The drone's battery hangs under its lower plate, and your part carries it: one each, 400 a year. The pack weighs 10 kg, is 178 mm wide, 244 long and 129 high, and slides in from the front on two nylon strips, 20 wide and 0.5 thick, centred 74 mm from the middle.

From the plate's underside down: a foam pad takes 10.5 mm above the pack and presses with 45 N. A tube of the landing gear crosses in front, its top at 145 mm, and the pack must pass over it. The plate has M3 threads 103 mm to each side, five a side, 50 apart. A 3 mm band will be welded round your part's back; the tips of its catch screws need room 10 mm behind the middle, 80.5 and 91.5 mm down.

At full thrust without load the pack weighs 320 N. Outdoors, wet.

One bent sheet does it: a hat section with floor, two walls and two flanges. 5052-H32 bends tightly without cracking, welds well and needs no tool at 400 a year. Powder coating follows the welding.

Inside, it is 180 mm wide, a millimetre more than the pack on each side. The height is 142: pad, pack, strip and 2 mm of floor, so it stays above the tube. It is 238 long, a little shorter than the pack, which can then be gripped at its ends.

The strips' centres lie only 17 mm from the middle of the walls, so 2 mm is enough: the pack's 320 N and the pad's 45 N make 183 N a side, which bends the floor with 3.1 N m at most. The pack doesn't rest between the strips, so a window of 120 × 170 mm saves 110 g and lets water out; the 68 mm of floor left beside it sees 68 MPa. The flanges have ten 3.4 mm holes, and each wall two of 4.5 for the catch screws' tips.

CAD program (CadQuery, mm):

```python
"""Battery carrier. z runs up from the floor's underside, which lies 142 mm below the plate's; y runs to the back from the middle."""

import cadquery as cq

ARM_Z = 595
PLATE = 3
HOLDER_W = 48
LOWER_Z = ARM_Z - HOLDER_W / 2 - PLATE
BOX_W = 184
BOX_Z = 426
BOX_FRONT = -118
BOX_BACK = 120
SHEET = 2
BOX_H = LOWER_Z - BOX_Z
BOX_FLANGE_X, BOX_SCREW_X, BOX_SCREWS_Y, BOX_WINDOW, BOX_WINDOW_R = 110, 103, (-100, -50, 0, 50, 100), (120, 170), 15
KEEPER_Y = 10
DRAW_LATCH_Z = 56
DRAW_LATCH_SCREW = 5.5
CLEAR = {3: 3.4, 4: 4.5, 5: 5.5}
BOX_SCREWS = [(side * BOX_SCREW_X, y) for side in (1, -1) for y in BOX_SCREWS_Y]

KEEPER_SCREWS = [(KEEPER_Y, DRAW_LATCH_Z + side * DRAW_LATCH_SCREW) for side in (1, -1)]


def bend_edges(body, *corners):
    """The edges along y at the given (x, z) corners, on both sides."""
    return body.edges("|Y").filter(
        lambda e: any(
            abs(abs(e.Center().x) - x) < 0.01 and abs(e.Center().z - z) < 0.01
            for x, z in corners
        )
    )


outer, inner = BOX_W / 2, BOX_W / 2 - SHEET
hat = [
    (-BOX_FLANGE_X, BOX_H),
    (-inner, BOX_H),
    (-inner, SHEET),
    (inner, SHEET),
    (inner, BOX_H),
    (BOX_FLANGE_X, BOX_H),
    (BOX_FLANGE_X, BOX_H - SHEET),
    (outer, BOX_H - SHEET),
    (outer, 0),
    (-outer, 0),
    (-outer, BOX_H - SHEET),
    (-BOX_FLANGE_X, BOX_H - SHEET),
]
part = (
    cq.Workplane("XZ", origin=(0, BOX_FRONT, 0))
    .polyline(hat)
    .close()
    .extrude(-(BOX_BACK - BOX_FRONT))
)

# the bends' inner radius is the sheet's thickness
part = bend_edges(part, (inner, SHEET), (outer, BOX_H - SHEET)).fillet(SHEET)
part = bend_edges(part, (outer, 0), (inner, BOX_H)).fillet(2 * SHEET)

window = cq.Sketch().rect(*BOX_WINDOW).vertices().fillet(BOX_WINDOW_R)
part = part.cut(cq.Workplane("XY").placeSketch(window).extrude(SHEET))

part = part.cut(
    cq.Workplane("XY").pushPoints(BOX_SCREWS).circle(CLEAR[3] / 2).extrude(BOX_H + SHEET)
)

# room for the screws' tips
part = part.cut(
    cq.Workplane("YZ").pushPoints(KEEPER_SCREWS).circle(CLEAR[4] / 2).extrude(BOX_W, both=True)
)

result = part
```
